Taper roller bearings in a robot's elbow and wrist must run with a set preload, although castings and shafts vary by some hundredths of a millimetre. This part makes up the difference.

- It sits on a 65 mm journal, between a shaft collar 75 mm in diameter and the inner ring of a 65 × 100 × 27 mm bearing. The inner ring's small end faces the part and is about 70.6 mm across.
- The nominal gap is 3 mm.
- A lock nut clamps collar, part and inner ring solid, so the part must not yield or settle.
- The fitter measures each joint and needs the right size at hand, in steps of 0.02 mm.
- It runs in grease and does not turn on its shaft.
- Three go into each robot, 1,800 a year.

The fitter picks this ring and does not adjust it, so it is a plain ring in graded thicknesses. It is turned from C45 tube and parted off, and both faces are ground to the thickness of the grade. Grinding gives the 0.02 mm steps and keeps the faces parallel, so the bearing is not tilted.

The bore is 65.12 mm, loose enough to slide over the journal by hand. The outside is 74 mm, just under the collar, so the collar backs the ring right across. Chamfers of 0.5 mm keep burrs out of the joint. They leave a flat face from about 66 to 73 mm in diameter. The bearing's inner ring covers it only out to 70.6 mm, some 480 mm², so even 50 kN from the nut would press it with only 104 MPa, and C45 bears 300 MPa or more before it yields.

The outside must still change. At the small end the bearing's cage runs close round the inner ring and can stand out past its face, so bearing tables allow a shoulder of only about 72 mm there. At 74 mm the ring can rub on the cage. Turned to 72 mm, it keeps a flat face out to 71 mm, which still covers the inner ring's 70.6 mm, so the pressure stays at 104 MPa.

The model, in CadQuery:

```python
"""Setting ring."""

import cadquery as cq

PLAY = 0.06
BIG_BEARING = (65, 100, 27)
TAKE_UP = 3

BIG = BIG_BEARING[0]

result = (
    cq.Workplane("XY")
    .circle(74 / 2)
    .circle((BIG + 2 * PLAY) / 2)
    .extrude(TAKE_UP)
    .edges("%CIRCLE")
    .chamfer(0.5)
)
```
